As a vacuum gate valve shuts, its gate must halt opposite the port while the carriage runs on 4.0 mm and lifts it on to the seat. A sprung bar in the carriage does the halting, by meeting the case's end wall. Distances are from that wall, valve shut.

- The carriage guides the bar in 8.00 mm bores, at 5 to 10 mm and from 20 mm to a blind end at 43.5 mm. They draw back 4.0 mm before the bar leaves the wall.
- A spring in the blind end, 15.5 mm long when shut, pushes with up to 33 N.
- The gate's lug, 4 mm long and 10 mm wide with flat faces, is centred at 17 mm. Its tip lies 0.5 mm short of the bar's axis when shut and 1.6 mm past it when open.
- The lug pushes toward the wall with up to 470 N.
- Neighbours are 304 stainless; PFPE grease is allowed.
- 10⁻⁹ mbar, 150 °C bake-out, 50,000 cycles.
- 300 a year.

The bar slides in stainless bores and bears on a stainless lug and wall, so in vacuum a stainless bar would gall. It is aluminium bronze, which holds no zinc to evaporate in a bake, and it runs greased. It is turned to 7.96 mm, for 0.04 mm of play, and the notch is milled.

The length of 28 mm leaves the spring its 15.5 mm. With the carriage drawn back, 4 mm of the bar is still in the rear bore.

The notch is 4.2 mm long, 0.1 mm more than the lug at each end, and its flat faces meet the lug squarely. It lies between 14.9 and 19.1 mm, so it never enters either bore. It is cut 1.8 mm past the axis, which clears the lug's tip by 0.2 mm.

Only 2.2 mm of metal is left under the notch. That is enough, because the 470 N passes from the lug into the solid front of the bar, and the thin part carries only the spring's push. The lug presses on about 21 mm²: 470/21 = 22 MPa.

The part in FreeCAD (millimetres):

```python
"""Carriage bar."""

import FreeCAD as App
import Part
from FreeCAD import Vector

RUN = 0.04
FLOAT = 0.1
WALL = 3
CASE_END = -43
END_WALL = CASE_END + WALL
LUG_X = -23
LUG_L = 4
BAR_D = 8
BAR_L = 28
BAR_NOTCH = 5.8
BAR_NOTCH_W = LUG_L + 2 * FLOAT

bar = Part.makeCylinder((BAR_D - RUN) / 2, BAR_L)
bar = bar.makeChamfer(0.3, [e for e in bar.Edges if isinstance(e.Curve, Part.Circle)])
notch = Part.makeBox(
    BAR_D,
    2 * BAR_NOTCH,
    BAR_NOTCH_W,
    Vector(-BAR_D / 2, BAR_D / 2 - BAR_NOTCH, LUG_X - END_WALL - BAR_NOTCH_W / 2),
)
bar = bar.cut(notch)

result = bar
Part.show(result)
```
